When a compartment door is open, a guest's fingers could reach the toothed belt beside it. Guard that belt, on both sides of the robot: 4,000 guards a year.

Datum: x = 0 on the side plate's outer face, y = 0 on the line of the pulley centres (rearward positive), z = 0 midway between the pulleys, which are 499.5 mm apart. The belt is 9 mm wide, from x = 2.1 to 11.1, and its front run reaches y = −12.3. The pulleys' flanges are 26 mm across and end at x = 13.2. Beyond them, hubs up to 16 mm across stick out further.

A door carrier passes with its inner face at x = 13; forward of y = −10 it curves inward, to x = 12.7 at y = −15.5. It is 80 mm high and sweeps from z = −149 to 221. The side plate ends at y = −33 and has M3 threads at y = −26, z = 0 and ±240.

The danger is the front run and the points where belt and pulley meet.

The space between belt and carrier is narrow, so the guard is 1 mm steel sheet, laser-cut, bent and blackened.

A foot lies on the side plate under three screws. From it a face stands out in front of the belt, 2.2 mm clear of it. The face ends at x = 11.5: just past the belt's edge and 1.2 mm short of the passing carrier, which has begun to curve inward there.

That leaves the side of each pulley open, where a finger could be drawn in. A tab 14 mm high bends back there and lies 1 mm outside the pulley's flange. It would hit the carrier anywhere in its sweep, so the upper tab starts at z = 226, 5 mm above it. Both tabs stop at 240 mm from the middle, short of the pulleys' hubs.

The guard is 527.5 mm long and the same at both ends. Turned over, the left one fits on the right.

The model, in FreeCAD:

```python
"""Belt guard. Stands before the belt that an open door lays bare; a tab covers the nip of each pulley. Turned over, the left guard is the right one.

Drawn where it stands in the robot: the side plate's outer face is at x = 170 and the line of the pulley centres at y = -160; z = 0 is midway between the pulleys.
"""

import FreeCAD as App
import Part
from FreeCAD import Vector

LEFT = Vector(1, 0, 0)
BOTH = (1, -1)
CLEAR = {3: 3.4, 4: 4.5, 5: 5.5, 6: 6.6, 10: 10.5}
HALF_W = 205
CORNER = 75
DOOR_GAP = 1.5
BAY_X, UPRIGHT_T, UPRIGHT_Y = 162, 8, (-193, 32)  # inner face, thickness and edges of the front uprights
FACE_X = BAY_X + UPRIGHT_T
BELT_PITCH = 3
BELT_TEETH = 357
PULLEY_TEETH = 24
BELT_SPAN = (BELT_TEETH - PULLEY_TEETH) * BELT_PITCH / 2
PULLEY_X = FACE_X + 0.5
PULLEY_W = 12.7
CARRIAGE_H = 13
CARRIER_X = FACE_X + CARRIAGE_H
LOWER_SHAFT = -160
GUARD_T, GUARD_Y, GUARD_EDGE, GUARD_TAB_X = 1, LOWER_SHAFT - 15, CARRIER_X - DOOR_GAP, PULLEY_X + PULLEY_W + 1.5
GUARD_R = 1  # inner radius of the bends
GUARD_L = BELT_SPAN + 28
GUARD_TAB = 14
GUARD_TAB_IN = 9.5
GUARD_SCREWS = [(GUARD_Y - 11, z) for z in (-240, 0, 240)]


def folded(outline, inner, outer, width):
    """Bent sheet of the given outline, width wide about z = 0, rounded at its inner and outer corners."""
    points = [Vector(x, y, -width / 2) for x, y in outline]
    sheet = Part.Face(Part.makePolygon(points + points[:1])).extrude(Vector(0, 0, width))
    for corners, radius in ((inner, GUARD_R), (outer, GUARD_R + GUARD_T)):
        places = [Vector(x, y, 0) for x, y in corners]
        edges = [e for e in sheet.Edges if any(e.CenterOfMass.distanceToPoint(p) < 1e-3 for p in places)]
        sheet = sheet.makeFillet(radius, edges)
    return sheet


y_start, y_end = UPRIGHT_Y[0] + 0.5, GUARD_Y + 30
y_low, y_high = GUARD_Y - GUARD_T / 2, GUARD_Y + GUARD_T / 2
tab_in, tab_out = GUARD_TAB_X - GUARD_T / 2, GUARD_TAB_X + GUARD_T / 2
outline = [
    (FACE_X, y_start),
    (FACE_X + GUARD_T, y_start),
    (FACE_X + GUARD_T, y_low),
    (tab_out, y_low),
    (tab_out, y_end),
    (tab_in, y_end),
    (tab_in, y_high),
    (FACE_X, y_high),
]
guard = folded(outline, [outline[2], outline[6]], [outline[3], outline[7]], GUARD_L)

relief = Part.makeBox(HALF_W - GUARD_EDGE, 600, 2 * GUARD_L, Vector(GUARD_EDGE, -300, -GUARD_L))
for s in BOTH:
    z = s * ((BELT_SPAN - GUARD_TAB) / 2 - GUARD_TAB_IN)
    corner = Vector(GUARD_TAB_X - CORNER / 2, GUARD_Y - CORNER / 2, z - GUARD_TAB / 2)
    relief = relief.cut(Part.makeBox(CORNER, CORNER, GUARD_TAB, corner))
guard = guard.cut(relief)

tab_corners = [e for e in guard.Edges
               if abs(e.CenterOfMass.y - y_end) < 1e-3 and abs(e.Length - GUARD_T) < 1e-3]
guard = guard.makeFillet(3, tab_corners)

for y, z in GUARD_SCREWS:
    guard = guard.cut(Part.makeCylinder(CLEAR[3] / 2, 5, Vector(FACE_X, y, z) - LEFT, LEFT))

result = guard
Part.show(result)
```
